- The wrist's body on a welding robot. It bends in a fork and carries the last reducer. Datum: the wrist's centre; y lies along the bend axis, x toward the tool.
- Fork: inner walls at y = ±34.5. At ±140° of bend, the part toward the tool swings into a channel 68 wide, wearing 1 mm of cloth.
- Bend reducer: output face at y = −23, 44 across, six M4 threads on a 27 circle. Its fixed body, 62 across, begins at −26.
- Opposite pivot: a 38 spigot and a flange at y = 33.5, with four M4 screws on a 48 circle.
- Tool reducer: body 50, flange seated at x = 75, eight M3 screws on a 57 circle. Its 22 mm input snout reaches back to x = 24.
- Two bevel gears, 21 across, mesh at the centre in grease.
- Zeroing: a gauge blade in 4 mm slots lines the housing up with the fork, at +z on the pivot's side, and with the tool flange, at −z.
- Peak torques: 98 N m roll, 34 bend, 23 tool.
- 1,500 a year.

Two crossing barrels hold everything. One, 80 across and 67 wide, lies on the bend axis and leaves 1 mm to each fork wall. The other, 65 across, runs toward the tool, and with its cloth measures 67 in the 68 channel. The shape is sand cast in A356, heat-treated, and bored from three sides.

From the pivot's side a 38 bore runs to a web at y = −14. It locates the spigot, lets the bevel gear in, and gives a tool access to the six bend screws, whose heads reach 34 across. The web is 9 thick, with screw seats sunk 4.5.

On the other side a 1.5 mm deep pilot takes the reducer's output. A 64 recess clears the fixed body by 1 mm all round.

Toward the tool, a 50 seat leaves a wall of 7.5 for the M3 threads. Behind it a 25 way clears the input snout. Two M6 ports let grease in and out of the gear chamber.

CAD program (build123d, mm):

```python
"""Wrist housing."""

from functools import cache
from math import acos, atan2, cos, degrees, radians, sin, tan
from types import SimpleNamespace as Sizes
from build123d import *

DRAFT, STOCK, LEAD_IN, SLAB_CUTTER = 1.2, 3, 0.5, 80
PITCH = {3: 0.5, 4: 0.7, 5: 0.8, 6: 1, 8: 1.25, 10: 1.5, 12: 1.75, 16: 2}
CLEARANCE = {3: 3.4, 4: 4.5, 5: 5.5, 6: 6.6, 8: 9, 10: 11, 12: 13.5, 16: 18}
ZERO_SLOT = 4
WAVE5 = Sizes(outer=78, flange=18, seat=22, pcd=70, screws=8, m=3, body=62, length=24.5, output=44, out_pcd=27, out_screws=6, out_m=4, teeth=43, shaft=8, ratio=50)
WAVE6 = Sizes(outer=65, flange=7, seat=13, pcd=57, screws=8, m=3, body=50, length=28, output=36, out_pcd=17, out_screws=6, out_m=4, teeth=35, shaft=8, ratio=80)
J5_FACE, J5_WEB, WRIST_HALF, WRIST_RADIUS, WRIST_BARREL, WRIST_BORE = -23, -14, 33.5, 40, 32.5, 38
J6_FACE = 88
TRUNNION_PCD = 48
X, Y, Z = Vector(1, 0, 0), Vector(0, 1, 0), Vector(0, 0, 1)


def facing(way, origin=(0, 0, 0), x=None):
    """A plane that looks along way."""
    return Plane(origin, x_dir=x or (Y if abs(Vector(way).X) > 0.9 else X), z_dir=way)


def polar(radius, angle):
    return radius * cos(radians(angle)), radius * sin(radians(angle))


def bolt_circle(pcd, count, start=0):
    return [polar(pcd / 2, start + 360 * k / count) for k in range(count)]


def corners(w, h, r=0, x=0, y=0):
    return [(x - w / 2, y - h / 2, r), (x + w / 2, y - h / 2, r), (x + w / 2, y + h / 2, r), (x - w / 2, y + h / 2, r)]


def outline(points, inset=0):
    """A face through corners (x, y, radius), anticlockwise, with its sides moved in by inset."""
    spots, ends, edges = [Vector(p[0], p[1]) for p in points], [], []
    for k, (spot, point) in enumerate(zip(spots, points)):
        a, b = (spot - spots[k - 1]).normalized(), (spots[(k + 1) % len(spots)] - spot).normalized()
        turn = atan2(a.cross(b).Z, a.dot(b))
        spot += Z.cross(a + b) * (inset / (1 + a.dot(b)))
        radius = point[2] and max(point[2] - (inset if turn > 0 else -inset), 1)
        leg = radius * tan(abs(turn) / 2)
        ends.append((spot - a * leg, spot + b * leg, a if radius else None))
    for k, (start, end, way) in enumerate(ends):
        edges.append(Edge.make_line(ends[k - 1][1], start))
        if way is not None:
            edges.append(Edge.make_tangent_arc(start, way, end))
    return Face(Wire(edges))


def band(circles, inset=0):
    """The face inside a band stretched anticlockwise round circles (x, y, radius)."""
    circles = [(Vector(x, y), r - inset) for x, y, r in circles]
    pairs = list(zip(circles, circles[1:] + circles[:1]))
    normals = [degrees(atan2((q - p).Y, (q - p).X) - acos((r - s) / (q - p).length)) for (p, r), (q, s) in pairs]
    edges = []
    for k, ((p, r), (q, s)) in enumerate(pairs):
        wrap = (normals[k] - normals[k - 1]) % 360
        edges.append(Edge.make_three_point_arc(*(p + polar(r, normals[k] - wrap * f) for f in (1, 0.5, 0))))
        edges.append(Edge.make_line(p + polar(r, normals[k]), q + polar(s, normals[k])))
    return Face(Wire(edges))


def oblong(length, width, x=0, y=0):
    return band([(x + side * (length - width) / 2, y, width / 2) for side in (-1, 1)])


def disc(d, x=0, y=0):
    return Face(Wire.make_circle(d / 2, Plane((x, y, 0))))


def prism(face, start, end, on=Plane.XY):
    return Solid.extrude(on.offset(start) * face, on.z_dir * (end - start))


def turned(profile, on=Plane.XY):
    """A solid of revolution from corners (radius, height) or (radius, height, edge radius)."""
    return on * Solid.revolve(Plane.XZ * outline([(*p, 0)[:3] for p in profile]), 360, Axis.Z)


def crowned(face, on, lean, reach=300):
    """A cutter that leaves draft: a face at the parting, swept to both sides while it leans into the casting."""
    slope = Vector(lean).normalized() * (reach * tan(radians(DRAFT)))
    return [Solid.extrude(on * face, on.z_dir * side * reach + slope) for side in (1, -1)]


def beyond(way, at, pull):
    """All that lies past a drafted face which looks along way."""
    return crowned(outline(corners(200, 1600, x=at + 100)), facing(pull, x=way), -way)


def feature(kind, name, on, size, depth=0, at=((0, 0),), rise=0, core=0, through=False):
    return Sizes(kind=kind, name=name, on=on, size=size, depth=depth, at=list(at), rise=rise, core=core, through=through)


def faced(name, on, w, h, at=(0, 0), rise=STOCK + 4):
    return feature("face", name, on, (w, h), at=[at], rise=rise)


def bored(name, on, d, depth, **more):
    return feature("bore", name, on, d, depth, **more)


def seat(name, on, d, depth, **more):
    """A locating bore with a lead-in; one that is too large for the boring head is milled and gauged."""
    return feature("seat", name, on, d, depth, **more)


def slotted(name, on, width, length, depth, at, rise=0):
    """A slot along x, as wide as its cutter."""
    return feature("slot", name, on, (length, width), depth, at, rise)


def zero_slot(joint, on, start, end, depth, rise=0):
    return slotted(f"{joint} zero slot", on, ZERO_SLOT, abs(end - start), depth, [((start + end) / 2, 0)], rise)


def drilled(name, on, d, depth, at, **more):
    return feature("drill", name, on, d, depth, at, **more)


def spot_faced(name, on, d, rise, at):
    return feature("spot face", name, on, d, 0, at, rise)


def tapped(name, on, m, depth, at, **more):
    return feature("tap", name, on, m, depth, at, **more)


def port(name, on, m, depth):
    """A drilled grease passage with a thread in its mouth."""
    return feature("tap", name, on, m, m + 4, rise=0.5, core=depth)


def pilot_hole(cut):
    """Diameter and depth of the hole under a tap or reamer."""
    if cut.kind == "tap":
        return round(cut.size - PITCH[cut.size] + 0.01, 1), cut.core or cut.depth + (4 if cut.through else 2.5) * PITCH[cut.size]
    return round(cut.size) - 0.2, cut.depth + 1.5


def removed(cut):
    """The metal that a feature takes away."""
    solids = []
    for at in cut.at:
        if cut.kind == "slab":
            solids.append(prism(oblong(cut.size[0] + SLAB_CUTTER, SLAB_CUTTER, at[0], at[1] + (SLAB_CUTTER - cut.size[1]) / 2), -cut.depth, cut.rise, cut.on))
            continue
        if cut.kind in ("face", "pocket", "wall"):
            solids.append(prism(outline(corners(*cut.size, x=at[0], y=at[1])), -cut.depth, cut.rise, cut.on))
            continue
        if cut.kind == "slot":
            solids.append(prism(oblong(*cut.size, *at), -cut.depth, cut.rise + 0.01, cut.on))
            continue
        r, top = cut.size / 2, cut.rise + 0.01
        profile = [(0, -cut.depth), (r, -cut.depth), (r, top), (0, top)]
        if cut.kind == "groove":
            profile = [(max(x, cut.core / 2), z) for x, z in profile]
        if cut.kind == "seat":
            profile[2:3] = [(r, -LEAD_IN), (r + LEAD_IN, 0), (r + LEAD_IN, top)]
        if cut.kind in ("tap", "ream") and not cut.through:
            d, depth = pilot_hole(cut)
            profile[:1] = [(0, -depth - d / 2 * tan(radians(31 if cut.core else 20))), (d / 2, -depth), (d / 2, -cut.depth)]
        solids.append(turned(profile, cut.on.location * Pos(*at)))
    return solids


def case_circle(unit):
    return bolt_circle(unit.pcd, unit.screws, 180 / unit.screws)


def output_circle(unit):
    return bolt_circle(unit.out_pcd, unit.out_screws, 180 / unit.out_screws)


WRIST_LEFT, J6_SEAT = facing(Y, (0, WRIST_HALF, 0)), facing(X, (J6_FACE - WAVE6.seat, 0, 0))
WRIST_CUTS = [
    faced("right face", facing(-Y, (0, -WRIST_HALF, 0)), 90, 90),
    bored("J5 reducer skirt", facing(-Y, (0, -WRIST_HALF, 0)), WAVE5.body + 2, WRIST_HALF + J5_FACE - 1.5),
    seat("J5 output pilot", facing(-Y, (0, J5_FACE - 1.5, 0)), WAVE5.output, 1.5),
    faced("left face", WRIST_LEFT, 90, 90),
    seat("trunnion pilot", WRIST_LEFT, WRIST_BORE, WRIST_HALF - J5_WEB),
    spot_faced("J5 output screw seats", facing(Y, (0, J5_WEB - 4.5, 0)), 8, 5, output_circle(WAVE5)),
    drilled("J5 output screw holes", facing(-Y, (0, J5_FACE, 0)), CLEARANCE[4], 5, output_circle(WAVE5)),
    tapped("trunnion threads", WRIST_LEFT, 4, 10, bolt_circle(TRUNNION_PCD, 4, 45)),
    faced("J6 face", J6_SEAT, 80, 80),
    seat("J6 reducer pilot", J6_SEAT, WAVE6.body, WAVE6.length - WAVE6.seat + 1),
    spot_faced("J6 input way", facing(X, (6, 0, 0)), 25, J6_FACE - WAVE6.length - 6, [(0, 0)]),
    tapped("J6 reducer threads", J6_SEAT, WAVE6.m, 8, case_circle(WAVE6)),
    zero_slot("J5", facing(Y, WRIST_LEFT.origin, Z), WRIST_RADIUS - 7, WRIST_RADIUS + 4, 4),
    zero_slot("J6", facing(X, J6_SEAT.origin, -Z), WRIST_BARREL - 4, WRIST_BARREL + 4, 6),
]
WRIST_JIG = [port(name, facing(side, side * WRIST_RADIUS + Y * 4), 6, 23) for name, side in (("wrist grease inlet", -X), ("wrist grease outlet", -Z))]


@cache
def wrist_housing_casting():
    with BuildPart() as casting:
        Cylinder(WRIST_RADIUS, 2 * WRIST_HALF + 8, rotation=(90, 0, 0))
        add(beyond(Y, WRIST_HALF + 2.5, Z) + beyond(-Y, WRIST_HALF + 2.5, Z), mode=Mode.SUBTRACT)
        extrude(Plane.YZ * disc(2 * WRIST_BARREL), J6_SEAT.origin.X + 4)
        add(beyond(X, J6_SEAT.origin.X + 2.5, Z), mode=Mode.SUBTRACT)
    return casting.part


with BuildPart() as housing:
    add(wrist_housing_casting())
    for cut in WRIST_CUTS + WRIST_JIG:
        add(removed(cut), mode=Mode.SUBTRACT, clean=False)

result = housing.part
```
